Please design the long side wall of the box-shaped riser that carries a take-out robot on a press. Two walls stand upright between a foot plate, 940 × 330 mm, and a top flange, 880 × 300 mm; the faces of these are 655 mm apart. Measured from the riser's middle, two end plates close the box with their outer faces at ±430 mm, and two inner ribs stand at ±145 mm. The ribs are welded to one wall; the other wall closes the box and only touches them. End plates and ribs are 174 mm wide, and the walls stand against their edges.

The robot overhangs to one side. Each wall takes about 10 kN m in its own plane, and 28 kN of push or pull, spread along its length, when the arm reaches out. Stiffness matters more than weight. The outer upright corners are within reach of people's hands. The riser stands indoors in oil mist. We build 80 walls a year.

The wall joins foot, flange and ends and lies against the ribs, so a plain rectangle does the job: 860 × 655 mm, flush with the end plates. I take 8 mm S235, which welds easily, and cut it by laser; at 80 a year it needs no tooling.

In its plane the wall sees 10 × 10⁶ / (8 × 860² / 6) = 10 MPa. The push or pull adds 28,000 / (860 × 8) = 4 MPa. Both are far below the steel's 235 MPa, which suits a part chosen for stiffness. On the wall that is welded to them, the ribs divide the plate into bays under 300 mm wide. The closing wall can bow away from them, so I count it as one bay of 844 mm between the end plates: it would buckle at about 4 × 190,000 × (8 / 844)² = 68 MPa, against 10 + 4 = 14 MPa. Neither wall needs folds or stiffeners of its own.

The two upright edges on the outer face are the riser's open corners, so they get a 0.5 mm chamfer. The other edges lie in welds and stay as cut. The wall is painted with the welded riser.

CAD program (CadQuery, mm):

```python
"""Riser wall, drawn lying on its inner face, with the origin in the middle of that face.

x runs along the riser, y is up when the wall stands, and z points out of the box.
"""

import cadquery as cq

PLATE_BREAK = 0.5
ADAPTER = (1060, 480, 40)
RISER_FOOT = (940, 330, 20)
RISER_L = 860
RISER_WALL = 8
RISER_FLANGE = (880, 300, 30)
RISER_PAD = (860, 60, 5)  # two strips on top of the flange, on which the robot's beam rests; milled on the welded riser
BEAM_Z = 750
RISER_Z = ADAPTER[2] + RISER_FOOT[2]
RISER_H = BEAM_Z - RISER_Z - RISER_FLANGE[2] - RISER_PAD[2]

wall = (
    cq.Workplane("XY")
    .rect(RISER_L, RISER_H)
    .extrude(RISER_WALL)
    .faces(">Z")
    .edges("|Y")
    .chamfer(PLATE_BREAK)  # the riser's upright corners; the other edges lie in welds
)

result = wall
```
